- Middle shaft of a drill's three-speed feed gearing. One gear drives it; three others wait for a sliding cluster on the next shaft.
- Vertical; heights in mm from the lower bearing's lower face.
- Bearings: 6002 at 0 to 9 and at 222 to 231.
- Gears supplied, with 18 mm bores, 30 mm hubs and 4 mm cross pins:
  - 39 teeth at 76 to 86, hub below, pin at 70
  - 30 teeth at 142 to 152, hub above, pin at 158
  - 51 teeth at 174 to 184, hub above, pin at 190; this one is driven
- Finest feed: a 45-tooth sliding gear, module 1.75, at 110 to 119, on an axis 56.9 mm away, must turn at 20/45 of this shaft's speed.
- A large gear on a neighbouring shaft passes at 204 to 214. Its tips come within 8.75 mm of this axis.
- Torque up to 15 N m, speed up to 280 rpm.
- 300 a year.

Of the three output gears, the 20-tooth one is the smallest, with a root of 30.6 mm. I cut it into the shaft, and it needs neither hub nor pin. It sits at 109 to 119, between the two supplied output gears. The shaft is turned between centres from C45.

The 45-tooth gear slides into the pinion from above and from below. Teeth with square ends would catch and burr, so the pinion's tips have a chamfer of 0.8 mm at 45 degrees at both ends.

Round the pinion the shaft is 22 mm thick, from 86 to 142. The ends of this part are shoulders. The 39-tooth gear comes up from below against one, and the 30-tooth gear comes down from above against the other. That fixes both heights for the sliding cluster. The driven gear is located by its cross pin alone.

Elsewhere the shaft is 18 mm, except for a neck of 14 mm at 200 to 217. There the neighbouring gear's tips come within 8.75 mm of the axis. An 18 mm shaft has a radius of 9 and would touch them; the neck leaves 1.75 mm. It lies above the driven gear, so no feed torque passes through it.

Both ends are 15 mm bearing seats.

CAD program (CadQuery, mm):

```python
"""Change shaft."""

import cadquery as cq
from math import acos, cos, degrees, pi, radians, sin, tan


def polar(r, angle):
    return r * cos(radians(angle)), r * sin(radians(angle))


def seat_for(bearing):
    return BEARINGS[bearing][0] + SEAT


TIGHT = 0.03
SEAT = 0.012
BACKLASH = 0.1
CROSS_PIN = 4
TIP_EDGE = 0.8  # the chamfer of the pinion's tips
BEARINGS = {"6002": (15, 32, 9)}
SHELF = 171
FEED_M, FEED_FACE, FEED_SHIFT = 1.75, 10, 22
FEED_FINE = (20, 45)
FEED_LOW = SHELF - 9
FEED_HIGH = 384
FINE_Z = 271
STEP_Z = 336
TAKE_OFF_Z = 366
MEDIUM_Z, COARSE_Z = FINE_Z + FEED_FACE + 1 + FEED_SHIFT, FINE_Z - FEED_FACE - 1 - FEED_SHIFT
FEED_PINS = [COARSE_Z - 6, MEDIUM_Z + 16, STEP_Z + 16]
FEED_BORE = 18


def turned(z0, steps, edge=0.5):
    """A stepped round from z0: each step is a diameter and the z at which it ends. Both ends are chamfered."""
    points, z = [], z0
    for d, end in steps:
        points += [(d / 2, z), (d / 2, end)]
        z = end
    first, last = points[0][0], points[-1][0]
    section = [(0, z0), (first - edge, z0), (first, z0 + edge), *points[1:-1], (last, z - edge), (last - edge, z), (0, z)]
    return cq.Workplane("XZ").polyline(section).close().revolve(360, (0, 0, 0), (0, 1, 0))


def involute(m, teeth, backlash, tip):
    """The root radius of teeth of 20 degrees, and three points of a flank: radius, and angle from the tooth's middle."""
    pressure, pitch = radians(20), m * teeth / 2
    base, root = pitch * cos(pressure), pitch - m * 1.25
    at_base = (m * pi / 2 - backlash) / (2 * pitch) + tan(pressure) - pressure
    flank = [(r, degrees(at_base - tan(acos(base / r)) + acos(base / r))) for r in (base, 0.55 * base + 0.45 * tip, tip)]
    return root, flank


def gear(m, teeth, z0, z1, backlash=BACKLASH):
    """Involute teeth, 2.25 modules deep; the middle of one lies on the x axis."""
    root, flank = involute(m, teeth, backlash, m * teeth / 2 + m)
    section = cq.Workplane("XY", origin=(0, 0, z0))
    for k in range(teeth):
        middle = k * 360 / teeth
        rising, falling = ([polar(r, middle + side * a) for r, a in flank] for side in (-1, 1))
        feet = [polar(root, middle + side * flank[0][1]) for side in (-1, 1)]
        section = section.lineTo(*feet[0]) if k else section.moveTo(*feet[0])
        section = (
            section.lineTo(*rising[0])
            .threePointArc(rising[1], rising[2])
            .lineTo(*falling[2])
            .threePointArc(falling[1], falling[0])
            .lineTo(*feet[1])
        )
    return section.close().extrude(z1 - z0)


# A shaft between two 6002 bearings, with the holes for its gears' pins.
# The lower bearing's lower face is at z = 162: z is the brief's height plus 162.
shaft = turned(FEED_LOW, [
    (seat_for("6002"), SHELF),
    (FEED_BORE - TIGHT, COARSE_Z + FEED_FACE),
    (22, MEDIUM_Z),
    (FEED_BORE - TIGHT, TAKE_OFF_Z - 4),
    (14, TAKE_OFF_Z + 13),
    (FEED_BORE - TIGHT, FEED_HIGH),
    (seat_for("6002"), FEED_HIGH + BEARINGS["6002"][2]),
])
pins = (
    cq.Workplane("YZ", origin=(-12, 0, 0))
    .pushPoints([(0, z) for z in FEED_PINS])
    .circle(CROSS_PIN / 2)
    .extrude(24)
)

# The pinion's tips are chamfered at both ends, so that the sliding gear slides into mesh.
# The round that trims them stands TIP_EDGE beyond the teeth all round, so its own chamfer is three times as large.
tip_d = FEED_M * (FEED_FINE[0] + 2)
trim = turned(FINE_Z - TIP_EDGE, [(tip_d + 2 * TIP_EDGE, FINE_Z + FEED_FACE + TIP_EDGE)], edge=3 * TIP_EDGE)
pinion = gear(FEED_M, FEED_FINE[0], FINE_Z, FINE_Z + FEED_FACE).intersect(trim)

result = shaft.cut(pins).union(pinion)
```
